- Moving contact of an isolator: bridges two fixed contacts and carries 125 A.
- Datum: the flat backing that the blade rests on, z = 0, and the middle between the contacts, x = 0.
- Fixed contacts at x = ±23.5: sprung pairs 14 mm wide that grip 3 mm of thickness at z = 35.8. They are open down to z = 65.
- Holder pocket: 59.8 mm long and 3.7 mm wide at z = 0, drafted to 59.5 x 3.4 mm at its mouth, z = 15.8. Between x = -16 and 16 a ledge at z = 13.3 keeps the blade in.
- The blade then passes two slots, each 15 x 4.6 mm, centred on the contacts, from z = 17.8. It swings in with the cover, whose hinge is at x = -365.7, z = 21.8.
- It must float in the pocket to find its contacts.
- At most 3.5 A/mm². Hand speed, normally off load. Air to 65 °C.
- 4,500 a year.

The ledge and the two slots call for a U: a bridge held in the pocket, and two prongs that reach the contacts. Copper 3 mm thick fits the contacts and leaves 0.7 mm of float at the backing and 0.4 mm at the pocket's mouth.

Each prong is 12 mm wide, so it carries 125 / (12 x 3) = 3.5 A/mm² and stands in its slot with 1.5 mm at each edge. On the swing in, the prong nearer the hinge shifts by 0.6 mm in its slot, which leaves 0.9 mm at its edge away from the hinge. The bridge is 13 mm high, or 3.2 A/mm², and sits under the ledge with 0.3 mm of play. The blade is 59 mm long and 43.8 mm high, so its tips go 8 mm past the gripping line and still make contact when the cover sits a little high.

One blanking stroke cuts the whole shape. Corners have a 1.5 mm radius, and tumbling rounds the edges, so they do not scrape the silver off the contacts. The blade is silvered too.

The part in CadQuery (millimetres):

```python
"""Switch blade."""

import cadquery as cq

DEPTH = 105
SHEET = 1.2
COVER_INSIDE = DEPTH - SHEET
FORK_X = 107
STANDOFF = 8
PLATE_T = 2
BAR_T = 3
POST_H = 25
FUSE_X, FUSE_BOLT = 10, 50  # IEC 60269-2 size 00, M8 terminals
PLATE_TOP = STANDOFF + PLATE_T
BAR_Z = PLATE_TOP + POST_H
JAW_H = 31
JAW_XS = FUSE_X + FUSE_BOLT, FORK_X
PRONG_X = (JAW_XS[1] - JAW_XS[0]) / 2
PRONG_W, BRIDGE_H, BLADE_WIPE, LINER_T = 12, 13, 8, 2
HOLDER_Z = COVER_INSIDE - LINER_T
BLADE_L = 2 * PRONG_X + PRONG_W

reach = HOLDER_Z - BAR_Z - JAW_H + BLADE_WIPE
gap = cq.Workplane(origin=(0, 0, BRIDGE_H)).box(
    BLADE_L - 2 * PRONG_W, BAR_T, reach, centered=(True, True, False)
)

result = (
    cq.Workplane()
    .box(BLADE_L, BAR_T, reach, centered=(True, True, False))
    .cut(gap)
    .edges("|Y")
    .fillet(1.5)
)
```
